Short links are needed between a dehumidifier's fixed coils and the fittings that stand beside them. One joins the condenser to a strainer, the other the expansion valve to the evaporator. The interfaces are the same for both. The coil's socket opens horizontally and takes 10 mm of pipe. The fitting's vertical axis is 30 mm out from that socket's mouth, and its own socket opens downward, 37 mm above the coil socket's axis, and takes 8 mm of pipe. Both sockets have an 8.2 mm bore and are torch brazed. The evaporator's link also carries a clipped temperature probe 16 mm long on its upright part. R32 reaches 4.2 MPa. The neighbouring link is 32 mm away. Two per unit make 6,000 a year.

Since both places have the same geometry, one elbow serves them. It is 8 × 0.6 mm copper, which slides into the 8.2 mm sockets with a thin gap for the braze. At 4.2 MPa its hoop stress is 4.2 × 7.4 ÷ (2 × 0.6) = 26 MPa.

The legs measure 40 and 45 mm to the corner: the 30 and 37 mm of the interfaces, plus 10 and 8 mm inside the sockets. A single 90° bend of 16 mm radius joins them. A larger radius would eat into the upright part. This one leaves 21 mm straight between bend and socket, enough for the 16 mm probe. The link is cut and bent on a tube bender, with no end forming, because the sockets belong to its neighbours.

The part in FreeCAD (millimetres):

```python
"""Liquid pipe."""

import math

import FreeCAD as App
import Part
from FreeCAD import Vector

STUB_X = -300
PIPE_D = 8
PIPE_WALL = 0.6
PIPE_R = 16
SOCKET_L = 10
VALVE_X, RISER, PORT_X = -330, 45, STUB_X + SOCKET_L

start = Vector(PORT_X - VALVE_X, 0, 0)
bend_start = Vector(PIPE_R, 0, 0)
bend_mid = Vector(1, 0, 1) * (PIPE_R * (1 - math.sqrt(0.5)))
bend_end = Vector(0, 0, PIPE_R)

path = Part.Wire([
    Part.LineSegment(start, bend_start).toShape(),
    Part.Arc(bend_start, bend_mid, bend_end).toShape(),
    Part.LineSegment(bend_end, Vector(0, 0, RISER)).toShape(),
])


def sweep_circle(radius):
    profile = Part.Wire([Part.makeCircle(radius, start, Vector(1, 0, 0))])
    return path.makePipeShell([profile], True, False)


result = sweep_circle(PIPE_D / 2).cut(sweep_circle(PIPE_D / 2 - PIPE_WALL))
Part.show(result)
```
